Two upright walls form the base of a pallet fork's tine. Near each end a spacer must hold them 226 mm apart and square.

Measured from the tine's mid-length (x) and mounting plane (z):
- M10 × 35 screws come through each 20 mm wall at x 758, z 55 and 105.
- The foot's top is at z 20. A deck ends at x 747.5.
- Track rollers beside the walls begin at x 770.
- A stop on the moving slide passes overhead at z 128.
- The rollers load each wall with up to 26 kN, acting 13 mm inside its inner face, which tips the wall inward.

Dry indoor use. 480 a year.

Between deck and rollers there is 22.5 mm along the tine, so I use 20 mm S235 plate, centred on the screws. That leaves 2 mm to the rollers and 5 mm of steel on each side of the M10 threads. The block stands 105 mm high, from the foot to z 125, and the passing stop clears it by 3 mm.

If this block alone resisted the tipping, 26 kN × 23 mm to the wall's middle is about 600 N m. Over the 50 mm between screws that is 12 kN, or roughly 205 MPa in an M10.

The length decides whether the walls stand parallel. The blank is therefore laser-cut over length, and both ends are milled from one zero to 226 mm. The ends are tapped 19 mm deep for the 15 mm of screw that enters. A 70 × 50 mm window with rounded corners is cut through the middle.

The model, in FreeCAD:

```python
"""End block, drawn lying flat: x runs across the tine from its middle, y is the height from the tine's z 72.5, and z runs along the tine from the block's face at the tine's x 748."""

import FreeCAD as App
import Part
from FreeCAD import Vector

PITCH = {3: 0.5, 4: 0.7, 5: 0.8, 6: 1, 8: 1.25, 10: 1.5, 12: 1.75}
TAP_DEPTH = {3: 8, 4: 10, 5: 10, 6: 13, 8: 15, 10: 19}  # blind holes are drilled three pitches deeper
PLATE_Y = 113
FOOT_T = 20
DECK_Z = 125
END_BLOCK_T = 20
END_BLOCK_SCREW_Z = (55, 105)
END_WINDOW = (70, 50)


def hole(d, depth, point, direction):
    """A flat-bottomed hole, from point along direction."""
    return Part.makeCylinder(d / 2, depth, point, direction)


def tapped(d, point, direction, depth=None):
    """A blind tapped hole, from point along direction."""
    depth = depth or TAP_DEPTH[d]
    thread = hole(d, depth, point, direction)
    return thread.fuse(hole(d - PITCH[d], depth + 3 * PITCH[d], point, direction))


END_BLOCK_H = DECK_Z - FOOT_T
END_BLOCK_SCREWS = [z - FOOT_T - END_BLOCK_H / 2 for z in END_BLOCK_SCREW_Z]

block = Part.makeBox(2 * PLATE_Y, END_BLOCK_H, END_BLOCK_T, Vector(-PLATE_Y, -END_BLOCK_H / 2, 0))
window = Part.makeBox(*END_WINDOW, END_BLOCK_T, Vector(-END_WINDOW[0] / 2, -END_WINDOW[1] / 2, 0))
window = window.makeFillet(10, [e for e in window.Edges if e.BoundBox.ZLength > END_BLOCK_T / 2])
block = block.cut(window)
for s in (-1, 1):
    for y in END_BLOCK_SCREWS:
        block = block.cut(tapped(10, Vector(s * PLATE_Y, y, END_BLOCK_T / 2), Vector(-s, 0, 0)))

result = block.removeSplitter()
Part.show(result)
```
